Please design the short arm that tops the rear post of a therapy frame. It guards the middle of the control box below it against knocks from above.

The post is a 70 mm square steel tube with a 1.2 mm wall. Its top is cut at 45°, and its centreline ends 1,675 mm above the floor. The arm runs level to the rear from there and is welded on. The box hangs on the post's rear face, its top at 1,636 mm, and its lid reaches 137 mm behind the post's axis. The arm should reach past the lid's edge but end within 200 mm of the axis, so that nobody walks into it. Someone may lean on its end with 300 N. Indoor use; ten a year.

Carrying on with the post's own section, 70 mm square S355 tube, lets the two 45° cuts meet face to face with one weld around the corner. The centreline is 150 mm long, which puts the end 13 mm past the lid. The lower wall lies at 1,640 mm and so clears the box by 4 mm.

A person leaning on the end with 300 N bends the arm with 300 × 0.115 = 35 N m at the post's rear face. On 7.4 cm³, which a 1.2 mm wall gives, that is under 5 MPa. The post's thin wall is therefore enough here too, and both pieces come from the same stock.

One mitre and one square cut on the saw shape it. The rear end stays open, and people lean on it, so its edges are deburred by hand to 0.3 mm, inside and out, before coating.

The model, in CadQuery:

```python
"""Post arm. It lies along x, which runs to the rear from the post's axis; y points down, and the origin is where the two centrelines meet, 1,675 mm above the floor."""

from math import radians, tan
import cadquery as cq

TUBE, TUBE_CORNER = 70, 3
THIN_WALL = 1.2
POST_ARM = 150
MITRE = 45

length = POST_ARM + 2 * TUBE
bore = TUBE - 2 * THIN_WALL
lean = TUBE * tan(radians(MITRE))

outside = (
    cq.Workplane("YZ", origin=(-TUBE, 0, 0))
    .rect(TUBE, TUBE)
    .extrude(length)
    .edges("|X")
    .fillet(TUBE_CORNER)
)
inside = (
    cq.Workplane("YZ", origin=(-TUBE, 0, 0))
    .rect(bore, bore)
    .extrude(length)
    .edges("|X")
    .fillet(TUBE_CORNER - THIN_WALL)
)

# The length that is kept: mitred at the post, square at the rear
kept = (
    cq.Workplane("XY")
    .polyline([(-lean, -TUBE), (POST_ARM, -TUBE), (POST_ARM, TUBE), (lean, TUBE)])
    .close()
    .extrude(TUBE, both=True)
)

result = outside.cut(inside).intersect(kept)
```
